Added behind a swing actuator, this housing encloses a turning magnet and carries two reed switches that the user can clamp at any angle of a 190° swing. From the actuator's flat rear face, 31.5 mm across, it mounts on three notches 6 mm wide and 3 mm deep, at 120° on a 26 mm circle, with M2.5 threads in their floors; the magnet's lever sweeps a 7.5 mm radius from 2 to 11 mm behind that face, and in mid swing the magnet points at one of the notches. Each switch holder has a saddle for an 18.5 mm outside, a nut 4.4 mm wide for a 16 mm bore and an M2 screw between them, 17.2 mm behind the face. A cover closes the rear, the switch leads need a guard against snagging, and 3,000 a year are wanted.

Light loads and many features make this a moulding, in ABS, parted in the guard's plane with slides for both ends.

A 31.5 mm flange sits 0.1 mm off the actuator, so its three lugs, 5.7 mm wide, seat on the notch floors and set the angle. Pockets take the screw heads, with 1.5 mm of flange under each.

The tube is 18.5 over 16 mm, to suit saddle and nut, and leaves 0.5 mm round the magnet's lever. A 2.4 mm slot passes the M2 screws and runs right round, so a holder can go anywhere but at one post or against the other holder. That slot cuts off a rear ring only 1.7 mm wide. The post, 4.4 mm wide inside the tube, and the guard's 1.5 mm web outside bridge it back. The post also takes the cover's screw. It stands opposite one of the lugs. With that lug in the notch at which the magnet points in mid swing, the post is 85° past either end of the swing and out of the holders' way there. The lugs fit the other two notches as well, which would put the post only 60° from mid swing, so whoever fits the housing must turn the guard, which is on the post's side, away from the magnet in mid swing.

The guard is a T-shaped rib, 9.6 mm wide, standing out to 14.5 mm. Slot, flange and guard have 0.75° of draft, so the slot widens slightly away from the parting.

CAD program (CadQuery, mm):

```python
"""Switch housing. The mould parts in the guard's plane, so flange, slot and guard are drafted along y.

Origin in the flange's front face, 0.1 mm behind the actuator's rear face; z points to the actuator, and the guard lies along x.
"""

import cadquery as cq
from math import cos, radians, sin, tan

EDGE = 0.3  # overlap where features merge
DRAFT = 0.75
SLOPE = tan(radians(DRAFT))
REAR_D = 31.5
REAR_CIRCLE, NOTCH_DEPTH = 26, 3
LUG_ANGLES = (30, 150, 270)
CLEAR_M25 = 2.7
HOUSING_GAP, GUARD_ANGLE = 0.1, -30
FLANGE_T, WALL = 3.3, 1.5
HOUSING_LUG_W, HOUSING_LUG_H = 5.7, NOTCH_DEPTH + HOUSING_GAP
TUBE_D, TUBE_BORE, HOUSING_L = 18.5, 16, 20
SLOT_Z, SLOT_W = -17.1, 2.4
GUARD_W, GUARD_IN, GUARD_OUT, GUARD_L, GUARD_ROOT_W = 9.6, 13, 14.5, 12.5, 5
POST_D, POST_R, POST_L, POST_PILOT = 4.4, 6.2, 6, 1.6  # takes the cover's screw


def polar(r, angle):
    return r * cos(radians(angle)), r * sin(radians(angle))


def ring_of(circle, angles):
    return [polar(circle / 2, a) for a in angles]


def notches(width, angles, z=0):
    """Radial slots, round about the screw circle and open at the rim."""
    outline = cq.Workplane("XY", origin=(0, 0, z))
    for angle in angles:
        outline = outline.moveTo(*polar(REAR_CIRCLE / 2 + width / 2, angle)).slot2D(2 * width, width, angle)
    return outline


HOUSING_LUGS = [angle - GUARD_ANGLE for angle in LUG_ANGLES]
FRONT_CORE = [(TUBE_BORE / 2 + (HOUSING_L - POST_L) * SLOPE, 0), (TUBE_BORE / 2, POST_L - HOUSING_L)]
REAR_CORE = [FRONT_CORE[1], (TUBE_BORE / 2 + POST_L * SLOPE, -HOUSING_L)]

rim, fall = REAR_D / 2, REAR_D * SLOPE

# Flange, with lugs that stand in the actuator's notches, and a pocket for each screw head
housing = cq.Workplane("XY").circle(rim).circle(TUBE_D / 2 - EDGE).extrude(-FLANGE_T - 1)
lugs = (
    notches(HOUSING_LUG_W, HOUSING_LUGS)
    .extrude(HOUSING_LUG_H)
    .intersect(cq.Workplane("XY").circle(rim).extrude(HOUSING_LUG_H))
)
flange_back = (
    cq.Workplane("YZ")
    .polyline([(0, -FLANGE_T), (-REAR_D, fall - FLANGE_T), (0, -HOUSING_L), (REAR_D, fall - FLANGE_T)])
    .close()
    .extrude(REAR_D, both=True)
)
pockets = notches(HOUSING_LUG_W, HOUSING_LUGS, -WALL).extrude(-FLANGE_T)
screw_holes = (
    cq.Workplane("XY")
    .pushPoints(ring_of(REAR_CIRCLE, HOUSING_LUGS))
    .circle(CLEAR_M25 / 2)
    .extrude(REAR_D, both=True)
)
housing = housing.union(lugs).cut(flange_back).cut(pockets).cut(screw_holes)

# Tube, and the slot in which the switch holders slide
tube = (
    cq.Workplane("XZ")
    .polyline([(TUBE_D / 2, -HOUSING_L), (TUBE_D / 2, 0), *FRONT_CORE, REAR_CORE[1]])
    .close()
    .revolve(360, (0, 0), (0, 1))
)
edge = [(REAR_D, SLOT_W / 2 + fall), (0, SLOT_W / 2), (-REAR_D, SLOT_W / 2 + fall)]
slot = (
    cq.Workplane("YZ")
    .polyline([(side * y, SLOT_Z + side * z) for side in (1, -1) for y, z in edge])
    .close()
    .extrude(REAR_D, both=True)
)
housing = housing.union(tube).cut(slot)

# Cable guard: an outer plate and a flared end plate, on a web that bridges the slot
root, end = TUBE_BORE / 2 + EDGE, -HOUSING_L
web = (
    cq.Workplane("XY")
    .box(GUARD_OUT - EDGE - root, WALL, HOUSING_L - WALL, centered=(False, True, False))
    .translate((root, 0, end))
)
plates = (
    cq.Workplane("XZ")
    .moveTo(GUARD_IN, end - 1)
    .rect(GUARD_OUT - GUARD_IN, GUARD_L + 1, centered=False)
    .extrude(GUARD_W / 2, both=True, taper=DRAFT)
    .moveTo(root - 1, end - 1)
    .rect(GUARD_OUT - EDGE - root + 1, WALL + 1, centered=False)
    .extrude(GUARD_W / 2, both=True, taper=DRAFT)
)
edge = [(root, -GUARD_ROOT_W / 2), (GUARD_IN - EDGE, -GUARD_W / 2), (rim, -GUARD_W)]
flare = (
    cq.Workplane("XY", origin=(0, 0, end))
    .polyline(edge + [(x, -y) for x, y in edge[::-1]])
    .close()
    .extrude(HOUSING_L)
)
housing = housing.union(web).union(plates.intersect(flare))

# Post for the cover's screw
post = (
    cq.Workplane("XY", origin=(0, 0, end))
    .moveTo(POST_R + POST_D / 2, 0)
    .slot2D(2 * POST_D, POST_D)
    .moveTo(POST_R, 0)
    .circle(POST_PILOT / 2)
    .extrude(POST_L)
    .intersect(cq.Workplane("XY", origin=(0, 0, end)).circle(TUBE_D / 2 - EDGE).extrude(POST_L))
)

result = housing.union(post)
```
